The shaft described here carries the rotor of a 0.75 kW motor and drives a gearbox through a separate plug-in pinion. Distances are from the rotor core's gear-side end, positive toward the gears.

- Rotor core: 32 mm bore, from -140 to 0 mm, pressed on from the far end.
- Two ball bearings, 25 mm bore and 15 mm wide, at 12 to 27 mm and -167 to -152 mm. Their inner rings turn with the shaft.
- Pinion: its teeth start at 38 mm. Its shank goes back into the shaft, 11.015 mm across for 16 mm, then a knurled 10 mm tail for 8 mm.
- Tooth force 1,064 N, acting at 48 mm.
- Torque 6.3 N m at 1,135 rpm, with peaks of 19 N m.
- It runs in gear oil.
- Quantity: 600 a year.

Nothing on this shaft needs a hardened surface, because the teeth are on the plug-in pinion. C45, turned and then ground on the seats, is enough.

The pinion overhangs its bearing, so the shaft stays thick up to the teeth: 24 mm across, with 6.5 mm of wall round the shank's 11 mm bore. The bore narrows to 10 mm for the knurled tail and goes 1 mm deeper than the tail, so the pinion seats on the shaft's end face. Bending is greatest at the middle of the bearing: 1,064 N × 28.5 mm = 30 N m, and 30,300 / 1,495 mm³ = 20 MPa, or about 60 MPa at peak torque.

The core's seat is 32.025 mm, a press fit of 0.025 mm. Behind it the shaft drops to 31.6 mm, so the core slides on freely and a short taper leads it into the press.

Both bearing journals are 25.01 mm, tight enough for turning inner rings, and each ends at a shoulder that sets the bearing's place.

CAD program (CadQuery, mm):

```python
"""Rotor shaft."""

import cadquery as cq

PRESS, BEARING_FIT = 0.025, 0.01  # interference of a ground shaft in a hub, and in a bearing (k5)
CENTRE_HOLE = (3.5, 3)  # mouth and depth
ROTOR_BEARING = (25, 52, 15)
GEAR_W = 18
ROTOR_TEETH_L = 20
SHANK_D = 11
SHANK_L = 16
KNURL_D = 10
KNURL_L = 8
CORE_L = 140
ROTOR_SEAT = 32
BOSS_Z = 12
GEAR_Z = 39


def contour(*corners):
    """Half section (radius, z) from corners (diameter, z), listed up the outside and down the bore; a third size chamfers the corner."""
    points, out = [cq.Vector(c[0] / 2, c[1]) for c in corners], []
    for k, (corner, p) in enumerate(zip(corners, points)):
        near = (points[k - 1], points[(k + 1) % len(points)])
        out += [p + (q - p).normalized() * corner[2] for q in near] if len(corner) > 2 else [p]
    return [(p.x, p.y) for p in out]


ROTOR_Z = BOSS_Z + ROTOR_BEARING[2]
TEETH_Z = GEAR_Z + (GEAR_W - ROTOR_TEETH_L) / 2
JOURNAL, ROTOR_PRESS = ROTOR_BEARING[0] + BEARING_FIT, ROTOR_SEAT + PRESS
ROTOR_END = -CORE_L - ROTOR_Z
KNURL_Z = TEETH_Z - SHANK_L - KNURL_L
ROTOR_SHAFT = contour((0, ROTOR_END + CENTRE_HOLE[1]), (CENTRE_HOLE[0], ROTOR_END), (JOURNAL, ROTOR_END, 0.5), (JOURNAL, -CORE_L - BOSS_Z), (ROTOR_SEAT - 0.4, -CORE_L - BOSS_Z, 0.5),
                      (ROTOR_SEAT - 0.4, -CORE_L - 3), (ROTOR_PRESS, -CORE_L - 1), (ROTOR_PRESS, BOSS_Z, 0.5), (JOURNAL, BOSS_Z), (JOURNAL, ROTOR_Z),
                      (ROTOR_BEARING[0] - 1, ROTOR_Z + 1.5), (ROTOR_BEARING[0] - 1, TEETH_Z, 0.5), (SHANK_D, TEETH_Z, 0.5), (SHANK_D, TEETH_Z - SHANK_L),
                      (KNURL_D, TEETH_Z - SHANK_L - 1), (KNURL_D, KNURL_Z - 1), (0, KNURL_Z - 1 - 0.3 * KNURL_D))

result = cq.Workplane("XZ").polyline(ROTOR_SHAFT).close().revolve(360, (0, 0, 0), (0, 1, 0))
```
